Water and oil must stay out of the encoder room of a servo motor when its rear cover is on. All sizes are from the motor's axis.

- The room's rim is flat, 125 mm inside and 139 mm outside, with four screw bosses about 10.5 mm wide on a 116 mm circle at 45°. They have blind M4 holes.
- The cover has a flat rebate, 137 mm across and 0.8 mm deep, whose outer lip lands on the rim. Its own screw bosses are 12 mm wide, and between them it is hollow to 129 mm across.
- The screw holes pass through the cover to the outside, so water can follow the screws.
- IP65 at up to 110 °C, with mineral oil and coolant.
- It must stay in one piece when the cover is lifted off.
- 4,000 a year.

Since both faces are flat, a gasket cut from sheet with a steel-rule die is enough, and needs no mould. FKM withstands the oil at 110 °C.

The sheet is 1 mm thick. In a 0.8 mm rebate it is squeezed by 20%, and the lip prevents more. The outside is 136 mm, which leaves 0.5 mm all round for the rubber to spread. The inside is 126 mm, just clear of the room's edge, so the ring is 5 mm wide. The cover, hollow to 129 mm, squeezes the outer 3.5 mm of it.

The screws need a seal of their own. Four 12 mm pads grow inward from the ring, each with a 4.5 mm hole and at least 3.75 mm of rubber round it. Toward the room, the 10.5 mm bosses bear on at most 3 mm of that. Water that follows a screw ends in the blind hole. Ring and pads are one piece, so nothing small can be lost or forgotten.

CAD program (build123d, mm):

```python
"""Cover gasket."""

from build123d import *

ROOM_D = 122
COVER_CIRCLE = 116
COVER_BOSS_D = 12
GASKET_D = 136
GASKET_T = 1
COVER_SCREWS = PolarLocations(COVER_CIRCLE / 2, 4, 45).locations
CLEAR = {3: 3.4, 4: 4.5, 5: 5.5}

with BuildPart() as p:
    with BuildSketch() as s:
        Circle(GASKET_D / 2)
        Circle(ROOM_D / 2 + 2, mode=Mode.SUBTRACT)
        with Locations(COVER_SCREWS):
            Circle(COVER_BOSS_D / 2)
            Circle(CLEAR[4] / 2, mode=Mode.SUBTRACT)
    extrude(amount=GASKET_T)

result = p.part
```
